This shaft joins a gearmotor to the driven rear wheel of a robotic mower and carries the wheel. All places are measured outward along the axis from the body's side face.

- Two bearings, 20 x 32 x 7, at 3.6 to 10.6 and 19 to 26. Both inner rings are pressed on the bare shaft and need a stop.
- A shaft seal for 20 mm at 27 to 34. Seal and housing go over the wheel's end of the shaft.
- The motor's shaft is 12 mm with a 4 mm key and reaches to 21. The motor's face ends at 2.
- The wheel has a steel insert with a 17 mm hexagonal hole from 37 to 59, held by a central M8 bolt and a thick washer.
- The wheel's middle plane is at 54. A knock brings 324 N radially there, with up to 194 N sideways at the tyre's radius of 166 mm. Peak torque 15 N m.
- Wet grass and fertiliser. 3,000 a year.

One bearing, the seal and the housing pass over the wheel's end, so that end may not be larger than the 20 mm journal. A hexagon of 16.94 mm across flats measures 19.6 over its corners and just fits inside. The seal's lip is narrower than the journal, so it goes on over a greased fitting cone that covers the hexagon and the sharp edge at 37.

The shaft is turned from 303 stainless, which resists the wet and cuts freely. Both journals, 20.01 mm for a light press fit, and the motor's socket are made in one chucking and so run true to each other. A 23 mm collar from 10.6 to 19 stops both bearings from opposite sides. At 20.01 mm all the way to 37, the outer bearing would be pressed over the seal's track and could score it. So the track is turned down to 19.95 mm from 26.5 to 37: the bearing slides over it, and the seal still fits. A short taper from 26.5 back to 26 leads the bearing onto its journal.

The socket is 12.02 mm wide with a keyway. It thins the shaft under the outer bearing, where the knock's moment is 324 N x 31.5 mm + 194 N x 166 mm = 42 N m. A tube of 20 over 12 mm would see 62 MPa there; the hexagon's root sees about 76.

A keyway that ended blind at 20 would leave the slotting tool no room to run out. So the socket has a groove of 16.4 mm diameter from 20 to 22.5, which clears the keyway's corners at 16.1. The tube of 20 over 16.4 mm that is left sees 99 MPa, about half of the 190 MPa that annealed 303 bears at least before it yields.

The hexagon runs from 37 to 58, 1 mm short of the insert's end, so the washer clamps the insert against the shoulder and not the shaft's end.

CAD program (FreeCAD, mm):

```python
"""Rear shaft."""

import math
import FreeCAD as App
import Part
from FreeCAD import Vector

BEARING_D = 20
BEARING_W = 7
JOURNAL_D = BEARING_D + 0.01
TRACK_D = BEARING_D - 0.05  # the seal's track, over which the outer bearing slides
PILOT_H = 2
OUTPUT_D = 12
KEY_W = 4
KEY_GROOVE_D = 16.4  # the slotting tool runs out into it
WAVE_WASHER = (26.4, 31.6, 0.4, 1.6)  # bore, outside, sheet, working height; it takes up the stack's tolerances with 50 N
REAR_BEARINGS = (PILOT_H + WAVE_WASHER[3], 19)
SHAFT_HEX, HEX_FROM, HEX_TO, COLLAR_D, SOCKET_TO = 17, 37, 58, 23, 23
SHAFT_START = PILOT_H + 0.5


def slope(degrees):
    return math.tan(math.radians(degrees))


def section(*corners):
    """A half section (radius, z) to revolve about Z."""
    points = [Vector(x, 0, z) for x, z in corners]
    return Part.Face(Part.makePolygon(points + points[:1]))


def make_rear_shaft():
    r, track, start, (near, far) = JOURNAL_D / 2, TRACK_D / 2, SHAFT_START, REAR_BEARINGS
    profile = section(
        (OUTPUT_D / 2 + 0.01, start),
        (r - 0.5, start),
        (r, start + 0.5),
        (r, near + BEARING_W),
        (COLLAR_D / 2, near + BEARING_W),
        (COLLAR_D / 2, far),
        (r, far),
        (r, far + BEARING_W),
        (track, far + BEARING_W + 0.5),
        (track, HEX_TO - 1.5),
        (r - 1.5, HEX_TO),
        (4, HEX_TO),
        (4, HEX_TO - 20),
        (3.4, HEX_TO - 20),
        (3.4, HEX_TO - 24),
        (0, HEX_TO - 24 - 3.4 / slope(70)),
        (0, SOCKET_TO + 5.9 / slope(70)),
        (5.9, SOCKET_TO),
        (OUTPUT_D / 2 + 0.01, SOCKET_TO - 0.5),
        (KEY_GROOVE_D / 2, SOCKET_TO - 0.5),
        (KEY_GROOVE_D / 2, SOCKET_TO - 3),
        (OUTPUT_D / 2 + 0.01, SOCKET_TO - 3),
    )
    shaft = profile.revolve(Vector(0, 0, 0), Vector(0, 0, 1), 360)

    corner_r = (SHAFT_HEX - 0.06) / 2 / math.cos(math.radians(30))
    hexagon = Part.makePolygon([
        Vector(corner_r * math.cos(math.radians(60 * (k % 6))), corner_r * math.sin(math.radians(60 * (k % 6))), HEX_FROM)
        for k in range(7)
    ])
    around_hex = Part.makeCylinder(r + 1, HEX_TO, Vector(0, 0, HEX_FROM))
    around_hex = around_hex.cut(Part.Face(hexagon).extrude(Vector(0, 0, HEX_TO)))
    shaft = shaft.cut(around_hex)

    keyway = Part.makeBox(OUTPUT_D / 2 + 1.8, KEY_W, SOCKET_TO - 2, Vector(0, -KEY_W / 2, 0))  # keyway to DIN 6885, open into the groove
    return shaft.cut(keyway).removeSplitter()


result = make_rear_shaft()
Part.show(result)
```
